The hand lever of a small press turns this shaft through 95.5°, and its teeth drive a rack 25 mm down. The rack is module 1.5 with a 20° pressure angle, its pitch line 15 mm from the shaft's axis and its teeth 17.3 mm wide at the tips. Measured from the middle, the shaft runs in two plain bushes of 20 mm bore that reach from 11 to 31 mm on either side, their flanges facing inwards. Hubs of 16 mm bore, 19 long, start at 34.5 mm on both ends; the right one drives through a 5 x 5 x 16 key sunk 3 mm. For the lever to rest at its set angle, this key must lie in line with a tooth gap. For service the shaft must come out to the right through a 34 mm bore. The worst torque is 40 N m, with 2,650 N at the rack; 1,000 are needed a year.

A 15 mm pitch radius at module 1.5 gives 20 teeth, which a hob cuts without undercut. Their 33 mm outside diameter passes the 34 mm bore, so pinion and shaft can be one piece.

At the root the teeth bear 2,650 / (17.3 × 1.5 × 0.32) = about 320 MPa. That calls for 42CrMo4 with induction-hardened teeth. They are cut 0.2 mm thin for backlash.

Collars of 25 mm stand 0.9 mm beyond the 20 mm wide teeth on each side. They run against the bush flanges with 0.1 mm of float a side and keep the teeth off the bronze. At 25 mm they lie below the tooth roots, so the hob runs out freely.

The journals are ground to 19.95 mm. The ends step down to 15.98 mm for the hubs. The keyway lies in line with a tooth gap and is open at the right end; even a 13 mm core under it would bear only 93 MPa in torsion.

The model, in build123d:

```python
"""Pinion shaft, its middle at the origin and its right end towards +Z."""

from math import acos, cos, degrees, pi, radians, tan
from build123d import *

MODULE, TEETH, PRESSURE, BACKLASH, FACE = 1.5, 20, 20, 0.2, 20
PITCH_R, TOOTH_PITCH = MODULE * TEETH / 2, MODULE * pi
BUSH_BORE = 20
COLLAR_D, END_FLOAT = 25, 0.1  # the pinion's collars run between the bushes' flanges
HUB_BORE = 16  # keyed shaft end, only as long as its hub
JOURNAL_D, STUB_D = BUSH_BORE - 0.05, HUB_BORE - 0.02
KEY_W = 5
KEY_L = 16
KEY_IN_SHAFT = 3
ROOM_W = 22
HUB_L = 19
HUB_X = 34.5


def flank_point(r, side):
    """A point of the involute at radius r, on the tooth that follows the x axis."""
    base_r = PITCH_R * cos(radians(PRESSURE))
    roll, pressure = acos(min(base_r / r, 1)), radians(PRESSURE)
    half = (TOOTH_PITCH / 2 - BACKLASH) / (2 * PITCH_R) + tan(pressure) - pressure - tan(roll) + roll
    return Vector(r, 0).rotate(Axis.Z, 180 / TEETH + side * degrees(half))


root, tip = PITCH_R - 1.25 * MODULE, PITCH_R + MODULE
radii = [PITCH_R * cos(radians(PRESSURE)), PITCH_R, (PITCH_R + tip) / 2, tip]
with BuildPart() as shaft:
    Cylinder(STUB_D / 2, 2 * (HUB_X + HUB_L))
    chamfer(shaft.edges().filter_by(GeomType.CIRCLE), 0.5)
    Cylinder(JOURNAL_D / 2, 2 * HUB_X)
    Cylinder(COLLAR_D / 2, ROOM_W - 2 * END_FLOAT)
    with BuildSketch(mode=Mode.PRIVATE) as tooth:
        with BuildLine():
            for side in (-1, 1):
                Spline([flank_point(r, side) for r in radii])
            RadiusArc(flank_point(tip, -1), flank_point(tip, 1), -tip)
            Polyline(flank_point(radii[0], -1), (0, 0), flank_point(radii[0], 1))
        make_face()
    with BuildSketch():
        Circle(root)
        with PolarLocations(0, TEETH):
            add(tooth.sketch)
    extrude(amount=FACE / 2, both=True)
    with BuildSketch(Plane.YZ.offset(HUB_BORE / 2 - KEY_IN_SHAFT)):
        with Locations((0, HUB_X + HUB_L)):  # the keyway is open at the lever's end
            SlotCenterToCenter(2 * KEY_L, KEY_W, rotation=90)
    extrude(amount=KEY_W, mode=Mode.SUBTRACT)

result = shaft.part
```
